Needed: the body of a telescopic ankle strut for an exoskeleton. It joins the guide of the strut's rod at the top to the length-setting collar at the bottom. The datum is its upper end face.

- Both neighbours screw in with M16 × 1 spigots, 9 mm long, and must seat on the end faces. Those faces are 167.2 mm apart.
- A plastic piston of 14.75 mm diameter slides inside, and a spring of 14 mm outside diameter works above it.
- A 12 mm stud enters from below.
- The top of the part moves in and out of a sleeve with a 21 mm bore and mustn't touch it.
- Load: 1.2 kN of push at every step, 0.12 kN of pull.
- Dust and sweat; 80 a year.

Drawn 6061 tube of 18 × 1.5 mm fits as it comes. Its 15 mm bore gives the piston 0.25 mm, so air can pass, and it needs no boring. Outside, 1.5 mm remains all round in the sleeve.

The lathe only faces the tube to 167.2 mm and threads both ends. Threads run 11 mm deep for plugs of 9 mm, so that the plugs stop on the end faces and not in the thread's run-out.

The thread leaves a 1 mm wall, which is the weakest place: an area of 53 mm² carries 1.2 kN at 23 MPa. A thinner tube would save a few grams and lose the wall under the thread, so the stock size stays.

The part in CadQuery (millimetres):

```python
"""Strut tube."""

import cadquery as cq
from math import cos, dist, radians, sin

SHANK = 415
SHANK_LEAN = -7.5
POST_AT = (9, -93)
HEEL_PIN = (27, 0)
CLEVIS_END = 29
SLEEVE_NECK = 5
TUBE_D, TUBE_BORE, TUBE_THREAD, PLUG_LENGTH, PLUG_HEAD = 18, 15, 16, 9, 2
EYE_HEAD = 14.5
PLUG_COLLAR = 27
SEAT_T = 2
DIE_SPRING_SET = 31.8
TRAVEL = 40  # each way


def turn(point, angle):
    a = radians(angle)
    return point[0] * cos(a) - point[1] * sin(a), point[0] * sin(a) + point[1] * cos(a)


KNEE_AT = turn((0, SHANK), SHANK_LEAN)  # these two: forward and up from the ankle axis
STRUT_TOP = tuple(a + b for a, b in zip(KNEE_AT, turn(POST_AT, SHANK_LEAN)))
STRUT_LENGTH = dist(STRUT_TOP, HEEL_PIN)


def strut_stroke(toes_up):
    """How much longer than drawn the strut is, with the foot so far from square to the shank."""
    return dist(STRUT_TOP, turn(HEEL_PIN, SHANK_LEAN + toes_up)) - STRUT_LENGTH


SLEEVE_ROOF = SLEEVE_NECK + 3
DIE_SPRING_TOP = CLEVIS_END + SLEEVE_ROOF  # these three: under the post
ROD_SHOULDER = DIE_SPRING_TOP + DIE_SPRING_SET + SEAT_T
GLAND_TOP = ROD_SHOULDER - strut_stroke(0)
PLUG_MOUTH = EYE_HEAD + 1 + TRAVEL  # over the heel pin
TUBE_LENGTH, TUBE_TAP = STRUT_LENGTH - PLUG_MOUTH - PLUG_COLLAR - GLAND_TOP - PLUG_HEAD, PLUG_LENGTH + 2

tube = cq.Workplane("XY").circle(TUBE_D / 2).circle(TUBE_BORE / 2).extrude(-TUBE_LENGTH)
for z in (0, TUBE_TAP - TUBE_LENGTH):
    tube = tube.cut(cq.Workplane("XY", origin=(0, 0, z)).circle(TUBE_THREAD / 2).extrude(-TUBE_TAP))

result = tube
```
